A stop finger on a press brake's back gauge is carried by this saddle, which the operator slides along a beam and clamps by hand; 600 are made a year. From the middle of the beam's top, the beam is 100 mm wide and 50 high, with a T-slot in its rear face 25 mm down, where an M8 knob draws up a nut whose neck, 15 x 9.9 mm, stands 2.5 mm out; the finger's rod, 19.92 mm in diameter, lies 40 mm up with its rear end 43 mm behind the middle, where an M10 screw from the rear sets it finely; and an M6 knob from above clamps it on a flat that begins 2 mm ahead of the middle. The sheet pushes the finger rearward 56 mm above the beam, with the drive's rated 1800 N, and saddles should be light to shift in a dusty shop.

The sheet pushes above the beam, so the saddle has to resist tipping as well as sliding back. A lip over the beam's front edge and a leg 45 mm down its rear do this by shape: 1800 N, 62 mm above the lip and with 39 mm between lip and leg, loads the lip with 4.7 kN. At 40 mm wide and 9.8 thick it bends at about 44 N/mm². The leg works harder: its foot takes 2.9 kN, and across the slot for the T-nut, where 14 mm of its width is left at 15 thick, it bends at about 110 N/mm², under half of the 240 at which 6061-T6 yields.

It is milled from 6061-T6 flat bar and weighs about 0.8 kg. The channel is cut from below, which leaves its corners sharp for the beam, with 0.2 mm of play.

- The rod's reamed 20 mm bore is 108 mm long, for steady guidance, and leaves 5 mm behind the rod for setting.
- Behind it, 17 mm of metal holds the M10 thread.
- Above it, 12 mm takes the M6 clamp.
- A 10 mm slot in the leg takes the T-nut's neck and keys the saddle to the beam.

CAD program (FreeCAD, mm):

```python
"""Finger saddle. It sits astride the beam; its origin is the middle of the beam's top."""

import FreeCAD as App
import Part
from FreeCAD import Vector

BEAM_W = 100
BEAM_H = 50
BEAM_TOP = 850
FINGER_Z = 890
X, Y, Z = Vector(1, 0, 0), Vector(0, 1, 0), Vector(0, 0, 1)


def slot(length, width, start, end, z):
    """A slot along x, cut from y = start to y = end."""
    r = width / 2
    a = length / 2 - r
    edges = [
        Part.LineSegment(Vector(-a, start, z - r), Vector(a, start, z - r)).toShape(),
        Part.Arc(Vector(a, start, z - r), Vector(a + r, start, z), Vector(a, start, z + r)).toShape(),
        Part.LineSegment(Vector(a, start, z + r), Vector(-a, start, z + r)).toShape(),
        Part.Arc(Vector(-a, start, z + r), Vector(-a - r, start, z), Vector(-a, start, z - r)).toShape(),
    ]
    return Part.Face(Part.Wire(edges)).extrude(Y * (end - start))


w, rod = BEAM_W / 2, FINGER_Z - BEAM_TOP

profile = [(-w, 0), (w + 0.2, 0), (w + 0.2, -10), (w + 10, -10), (w + 10, 62), (-w - 15, 62), (-w - 15, -45), (-w, -45)]
points = [Vector(-20, y, z) for y, z in profile]
saddle = Part.Face(Part.makePolygon(points + points[:1])).extrude(X * 40)

saddle = saddle.cut(Part.makeCylinder(10, 2 * w + 8, Vector(0, 2 - w, rod), Y))
saddle = saddle.cut(Part.makeCylinder(5, 2 * w + 15, Vector(0, -w - 15, rod), Y))  # M10 for the fine screw
saddle = saddle.cut(slot(26, 10, -w - 15, -w, -BEAM_H / 2))
saddle = saddle.cut(Part.makeCylinder(3, 62 - rod, Vector(0, 25, rod), Z))

result = saddle
Part.show(result)
```
